Needed: the lower half of a floating hood for a robotic mower, the part that hits trees and walls first. It also keeps shoes away from the blades while grass passes under the nose. 20,000 a year, outdoors.

Datum: ground under the drive axle's middle, nose −y, mm.
- Upper hood half: its lower edge runs from z 95 at y −105 to z 84 at the nose, and steps up to z 101 in the middle 90 mm. Outer faces flush.
- It fastens to six bosses facing down: (±137,−150,153), (±137,−255,134), (±84,−320,116), each for a 3.5 mm screw.
- Drive wheels reach forward to y −95; keep 8 mm clear.
- Casters sweep a 58 mm radius about (±90,−285), up to z 74.
- Blade circle: 160 across, centred (0,−130), 25 to 45 above ground.
- Nothing below z 20.

This piece takes the knocks, so it is moulded in PP, which bends and recovers where a stiffer plastic might crack. The wall is 3 mm.

The bosses of the upper half lie well above the seam. Six hollow posts, 34 to 64 mm high, reach up to them from shelves on the inner wall, each shelf on two webs. Screws go up inside the posts, so no heads show. The posts' walls are 2.3 mm, their tops 2.1 mm.

Across the nose the edge rises to z 61 to let grass in. Eight teeth at 21 mm pitch hang there to z 49. The gaps of about 18 mm pass grass but not a shoe. A flat toe can still slip under the teeth, and there only the blades' distance behind the nose, about 150 mm, protects it; that is to be tested. Inside, each tooth runs on upward as a rib, which backs it when something strikes. The front corners reach down to z 24 to guard the casters' sides.

Behind, the skirt ends at the wheel arch, about 10 mm ahead of the tyre.

The model, in build123d:

```python
"""Skirt."""

import math
from functools import cache
from build123d import *

WALL = 3
DRAFT, LEAST_DRAFT = 1.0, 0.6  # degrees
SIDES = (1, -1)  # the mower's left and right
FOOT_Z = 20
CENTRE = [(0, 141, 20), (0, 137, 116), (0, 132, 190), (0, 79, 206), (0, 7, 203), (0, -50, 201), (0, -97, 198), (0, -134, 196), (0, -179, 193), (0, -239, 185), (0, -294, 172), (0, -347, 159), (0, -357, 129), (0, -360, 108), (0, -361, 102), (0, -366, 20)]
SPINE = [(78, 138, 20), (77, 134, 115), (77, 129, 187), (77, 77, 204), (77, 7, 201), (75, -51, 198), (73, -98, 195), (71, -134, 193), (68, -179, 190), (62, -239, 182), (55, -292, 168), (50, -343, 156), (50, -353, 128), (50, -356, 107), (50, -357, 101), (50, -362, 20)]
VALLEY = [(98, 136, 20), (97, 132, 114), (96, 126, 182), (96, 74, 202), (96, 5, 202), (97, -52, 195), (96, -99, 188), (93, -135, 185), (87, -181, 181), (78, -241, 170), (70, -285, 156), (62, -327, 144), (62, -336, 122), (62, -339, 105), (57, -356, 99), (57, -361, 20)]
LAMP_EDGE = [(105, 135, 20), (104, 131, 114), (103, 125, 180), (103, 73, 203), (103, 4, 205), (104, -53, 197), (103, -100, 187), (101, -136, 184), (96, -181, 180), (89, -241, 169), (83, -285, 155), (76, -327, 144), (76, -336, 120), (76, -340, 97), (72, -354, 90), (72, -359, 20)]
LAMP = [(122, 133, 20), (120, 129, 113), (119, 122, 176), (119, 72, 208), (119, 3, 212), (120, -55, 203), (119, -101, 186), (118, -137, 181), (115, -182, 176), (113, -241, 165), (110, -283, 153), (107, -322, 142), (108, -329, 118), (109, -333, 96), (111, -341, 90), (112, -347, 20)]
CREST = [(142, 130, 20), (140, 126, 111), (139, 118, 174), (139, 70, 210), (139, 2, 217), (140, -58, 208), (139, -105, 185), (137, -139, 177), (138, -183, 170), (139, -240, 158), (139, -278, 148), (138, -306, 139), (138, -313, 117), (139, -316, 98), (142, -323, 91), (144, -328, 20)]
SHOULDER = [(158, 126, 20), (155, 122, 109), (154, 112, 170), (155, 66, 206), (157, -1, 214), (158, -62, 206), (150, -107, 185), (143, -138, 176), (145, -182, 171), (146, -238, 159), (146, -276, 149), (146, -306, 139), (147, -314, 116), (148, -316, 98), (149, -317, 91), (151, -322, 20)]
CHEEK = [(166, 121, 20), (163, 117, 105), (161, 105, 164), (162, 61, 200), (163, -1, 210), (164, -59, 199), (159, -104, 173), (149, -138, 170), (151, -183, 165), (154, -231, 153), (157, -266, 141), (158, -289, 129), (160, -297, 111), (161, -299, 98), (162, -300, 90), (165, -303, 20)]
FLANK = [(170, 114, 20), (168, 111, 101), (166, 98, 157), (166, 56, 192), (166, -1, 203), (166, -57, 187), (165, -103, 156), (152, -138, 159), (155, -183, 154), (158, -224, 142), (161, -254, 132), (164, -268, 118), (166, -272, 105), (167, -273, 97), (168, -274, 90), (171, -275, 20)]
HEM = [(171, 100, 20), (171, 98, 24), (171, 86, 28), (171, 52, 30), (171, -1, 30), (171, -57, 30), (169, -103, 30), (164, -138, 30), (167, -183, 30), (168, -220, 30), (169, -245, 30), (170, -254, 29), (170, -257, 27), (170, -258, 25), (170, -259, 23), (171, -260, 20)]
RAILS = [CENTRE, SPINE, VALLEY, LAMP_EDGE, LAMP, CREST, SHOULDER, CHEEK, FLANK, HEM]
PANELS = [(1, 2), (2, 3), (3, 4, 5), (5, 6), (6, 7, 8), (8, 9)]  # rails of each panel; creases lie between panels
AXLE_Z = 95
ARCH_R, ARCH_X = 105, 125
ARCH_TAIL = (110, 64)  # y, z of the shell's rear lower edge
SEAM_SLOPE = 0.042  # the seam between shell and skirt falls from the axle's height toward the nose
NOTCH = [(69, 80), (45, 101)]  # x, z: the seam steps up over the comb
SILL_X, SILL_TOE_X = 168.5, 171  # at the seam and at the skirt's lower edge
SILL_Y = (-70, -268)
SILL_Z = (103, 91)  # outer edge of the sill's ledge, rear and front
SKIRT_SIDE = [(-92, 35, 3), (-264, 40, 6), (-291, 26, 20), (-312, 24, 4), (-313, 46, 5), (-400, 46)]  # y, z of the lower edge, with the corner guard
SKIRT_FRONT = [(140, 45, 0), (96, 49, 6), (83, 61, 6)]  # x, z of the lower edge across the nose
RECESS = [(-184, 120), (-184, 91), (-191, 47, 5), (-280, 51), (-280, 120)]  # y, z of the hollow in each flank
COMB_PITCH, COMB_TEETH, COMB_Z, COMB_DEPTH = 21, 8, 49, 15
TOWERS = [(137, -150, 153), (137, -255, 134), (84, -320, 116)]  # x, y, z where skirt and shell are screwed together
RIM_Z = 128


def both(half):
    """An outline from its left half."""
    return [*half, *((-p[0], *p[1:]) for p in reversed(half) if p[0])]


def polar(radius, angle, about=(0, 0)):
    return (about[0] + radius * math.cos(math.radians(angle)), about[1] + radius * math.sin(math.radians(angle)))


def outline(points, radius=0.0, grow=0.0):
    """A polygon with round corners, grown all round. A third number of a point is that corner's own radius."""
    corners = [Vector(p[0], p[1]) for p in points]
    turn = math.copysign(1, sum(a.cross(b).Z for a, b in zip(corners, corners[1:] + corners[:1])))
    ends = []
    for k, corner in enumerate(corners):
        come, go = (corner - corners[k - 1]).normalized(), (corners[(k + 1) % len(corners)] - corner).normalized()
        out = Vector(come.Y + go.Y, -come.X - go.X) * (turn / (1 + come.dot(go)))
        corner, r = corner + out * grow, points[k][2] if len(points[k]) > 2 else radius
        if not r:
            ends.append([corner])
            continue
        r = max(r + grow * turn * math.copysign(1, come.cross(go).Z), 0.3)
        half = math.acos(come.dot(go)) / 2
        ends.append([corner - come * r * math.tan(half), corner + (go - come).normalized() * r * (1 / math.cos(half) - 1), corner + go * r * math.tan(half)])
    edges = []
    for here, there in zip(ends, ends[1:] + ends[:1]):
        if len(here) == 3:
            edges.append(Edge.make_three_point_arc(*here))
        edges.append(Edge.make_line(here[-1], there[0]))
    return Wire(edges)


def rect(width, length, at=(0, 0)):
    return [(at[0] + i * width / 2, at[1] + j * length / 2) for i, j in ((1, 1), (-1, 1), (-1, -1), (1, -1))]


def stack(points, radius, levels, plane=Plane.XY):
    """A solid through one outline at several levels: (height, grown by)."""
    return Solid.make_loft([plane.offset(z) * outline(points, radius, grow) for z, grow in levels], ruled=True)


def drafted(points, radius, wide, narrow, grow=0.0, draft=DRAFT, plane=Plane.XY):
    """An outline drawn from the level where it is widest to the other, with draft."""
    return stack(points, radius, [(wide, grow), (narrow, grow - abs(narrow - wide) * math.tan(math.radians(draft)))], plane)


def prism(points, start, end, plane=Plane.XY, radius=0.0, grow=0.0):
    return Solid.extrude(plane.offset(start) * Face(outline(points, radius, grow)), plane.z_dir * (end - start))


def peg(at, d, wide, narrow, draft=DRAFT, plane=Plane.XY):
    """A boss or a cored hole: d across at one level, tapering to the other."""
    base = Plane(plane.from_local_coords((*at, wide)), plane.x_dir, plane.z_dir * math.copysign(1, narrow - wide))
    height = abs(narrow - wide)
    return Solid.make_cone(d / 2, d / 2 - height * math.tan(math.radians(draft)), height, base) if draft else Solid.make_cylinder(d / 2, height, base)


def hole(at, d, start, end, plane=Plane.XY):
    return peg(at, d, start, end, 0, plane)


def rib(a, b, root, tip, thick=1.6, draft=LEAST_DRAFT):
    """A drafted web from a to b."""
    along = Vector(*b) - Vector(*a)
    return drafted(rect(along.length, thick, (along.length / 2, 0)), 0, root, tip, draft=draft, plane=Plane((*a, 0), along, (0, 0, 1)))


def and_mirrored(*shapes):
    return [*shapes, *(shape.mirror(Plane.YZ) for shape in shapes)]


ALONG_X = Plane.YZ  # outlines in y, z
ALONG_Y = Plane.XZ  # outlines in x, z; its levels count toward the nose


def rail_points(rail, count=34):
    curve = Edge.make_bspline(rail[:-2], [0] * 3 + list(range(len(rail) - 4)) + [len(rail) - 5] * 3, 3).geom_adaptor()
    return [Vector(curve.Value(curve.LastParameter() * k / (count - 1))) for k in range(count)] + [Vector(p) for p in rail[-2:]]


def inset_net(net, inset):
    """The net of points moved inward by inset, with mitres at its creases."""
    moved = []
    for i, rail in enumerate(net):
        moved.append([])
        for j, point in enumerate(rail):
            across = [(net[k][j] - point) * (k - i) for k in (i - 1, i + 1) if 0 <= k < len(net)]
            along = [(rail[k] - point) * (k - j) for k in (j - 1, j + 1) if 0 <= k < len(rail)]
            normals = [b.cross(a).normalized() for a in across for b in along]
            mean = sum(normals, Vector()).normalized()
            shift = mean * (inset * len(normals) / sum(mean.dot(n) for n in normals))
            moved[-1].append(point - Vector(shift.X * (i > 0), shift.Y, shift.Z * (0 < j < len(rail) - 1 and i < len(net) - 1)))
    return moved


@cache
def hull(inset):
    """The hood's smooth body, lofted between its style lines."""
    net = inset_net([rail_points(rail) for rail in RAILS], inset)
    left = [Wire([Edge.make_spline(p[:-2], parameters=list(range(len(p) - 2))), Edge.make_line(p[-3], p[-2]), Edge.make_line(p[-2], p[-1])]) for p in net]
    right = [wire.mirror(Plane.YZ) for wire in left]
    panels = [[right[1], left[0], left[1]], [right[-1], left[-1]], *([side[k] for k in panel] for side in (left, right) for panel in PANELS)]
    faces = [face for rails in panels for face in Shell.make_loft(rails, ruled=len(rails) == 2).faces()]
    feet = [edge for face in faces for edge in face.edges() if abs(edge.position_at(0.5).Z - FOOT_Z) < 1e-4]
    solid = Solid(Shell(faces + [Face(wire) for wire in Wire.combine(feet, 1e-4)]))
    return solid.fix()


def sill(inset):
    """The flat flank ahead of each wheel, and its ledge."""
    ends = []
    for y, z, tuck in zip(SILL_Y, SILL_Z, (0, 1.5)):
        x, toe = SILL_X - tuck - inset, SILL_TOE_X - tuck - inset
        ends.append(Wire.make_polygon([(toe, y, 31), (x, y, z - inset * 0.3), (x - 24, y, z + 36 - inset * 0.3), (x - 24, y, 31)]))
    return Solid.make_loft(ends, ruled=True)


def seam_z(y):
    return AXLE_Z + (y + ARCH_R) * SEAM_SLOPE


def under_shell(lift=0.0):
    """All that lies below the shell's lower edge: tail, wheel arches, seam and the notch over the comb."""
    crown = [polar(ARCH_R + lift, a, (0, AXLE_Z)) for a in (8, 90, 178)]
    tail_y, tail_z = ARCH_TAIL
    rest = [crown[2], (-ARCH_R - lift - 0.1, AXLE_Z + lift), (-450, seam_z(-450) + lift), (-450, -50), (230, -50), (230, tail_z + lift), (tail_y + lift, tail_z + lift), crown[0]]
    side = Wire([Edge.make_three_point_arc(*crown), *(Edge.make_line(a, b) for a, b in zip(rest, rest[1:]))])
    notch = prism(both([(NOTCH[0][0] + 8, NOTCH[0][1] - 7, 0), NOTCH[1]]), 332, 450, ALONG_Y, 10, lift)
    between_arches = prism(rect(2 * ARCH_X, 3 * ARCH_R), RIM_Z, 2 * RIM_Z)
    return Solid.extrude(ALONG_X.offset(-260) * Face(side), (520, 0, 0)) - between_arches + notch


@cache
def skirt_skin(inset):
    hollow = prism(RECESS, 140, 180, ALONG_X, grow=inset)
    return hull(inset).fuse(*and_mirrored(sill(inset) - hollow))


def under_skirt(lift=0.0):
    """All that lies below the skirt's lower edge."""
    side = prism([(-60, 0), (-60, SKIRT_SIDE[0][1]), (*SKIRT_SIDE[0][:2], 0), *SKIRT_SIDE[1:], (-400, 0)], -260, 260, ALONG_X, grow=lift)
    return side + prism(both([(SKIRT_FRONT[0][0], 10, 0), *SKIRT_FRONT]), 316, 399, ALONG_Y, grow=lift)


def behind_skirt(grow=0.0):
    """The wheel arches and all behind them, where the skirt ends."""
    y, z = SKIRT_SIDE[0][:2]
    return prism([(-ARCH_R - 0.5, 230), (-ARCH_R - 0.5, AXLE_Z), (-ARCH_R + 1.5, 62, 100), (y + 6, z - 15), (y + 6, -20), (200, -20), (200, 230)], -261, 261, ALONG_X, grow=grow)


def skirt_tower(x, y, z, inset=0.0):
    """A hollow post on the skirt that reaches up to a boss of the shell."""
    return peg((x, y), 13.6 - 2 * inset, shelf_z(y) - 20 * bool(inset), z - inset, LEAST_DRAFT)


SHELF = rect(46, 18, (14, 0))


def shelf_plane(x, y):
    """Its x points from a post to the nearest wall."""
    return Plane((x, y, 0), (0.15, -1, 0) if y < -300 else (1, 0, 0), (0, 0, 1))


def shelf_z(y):
    return seam_z(y) - 4


def skirt_lugs():
    """The shelves that carry the posts, each on two webs."""
    lugs = []
    for x, y, z in TOWERS:
        place, low = shelf_plane(x, y), shelf_z(y)
        lugs.append(drafted(SHELF, 4, low, low + WALL, plane=place))
        lugs += [place.location * rib((0, v), (37, v), low + 1, low - 6, 1.8) for v in (-6.8, 6.8)]
    return and_mirrored(*lugs)


def comb():
    """The teeth under the nose and the groove that runs up from each."""
    # Inside the nose each tooth goes on upward as a rib
    teeth, grooves = [], []
    top = SKIRT_FRONT[-1][1]
    for k in range(COMB_TEETH):
        x = (k - (COMB_TEETH - 1) / 2) * COMB_PITCH
        low, high = (min(point.Y for point, _ in hull(0).find_intersection_points(Axis((x, 0, z), (0, -1, 0)))) for z in (top + 2, 82))
        side = prism([(low + 1, 110), (low + 1, top - 1), (low + 1.5, COMB_Z, 2), (low + COMB_DEPTH - 2, COMB_Z, 2), (low + COMB_DEPTH, top), (low + COMB_DEPTH + 1, 110)], x - 3, x + 3, ALONG_X)
        teeth.append(side & drafted(rect(3.8, 60, (x, low)), 0, 111, COMB_Z - 1, draft=LEAST_DRAFT))
        rise = Vector(0, high - low, 82 - top - 2).normalized()
        slope = Plane((x, low - 1.2, top + 2), (1, 0, 0), rise)
        grooves.append(stack(rect(2.4, 4), 0.8, [(0, 0), (50, 0.55)], slope))
    return teeth, grooves


@cache
def make_skirt():
    teeth, grooves = comb()
    towers = [(side * x, y, z) for x, y, z in TOWERS for side in SIDES]
    with BuildPart() as skirt:
        add(skirt_skin(0) & under_shell(-0.02))
        add([behind_skirt(), under_skirt().cut(*teeth)], mode=Mode.SUBTRACT)
        add(skirt_skin(WALL).cut(*skirt_lugs(), *teeth), mode=Mode.SUBTRACT)
        add([skirt_tower(*at) for at in towers])
        add([*grooves, *(skirt_tower(*at, 2.1) for at in towers)], mode=Mode.SUBTRACT)
        add([hole((x, y), 3.9, z - 4, z + 1) for x, y, z in towers], mode=Mode.SUBTRACT)
    return skirt.part


result = make_skirt()
```
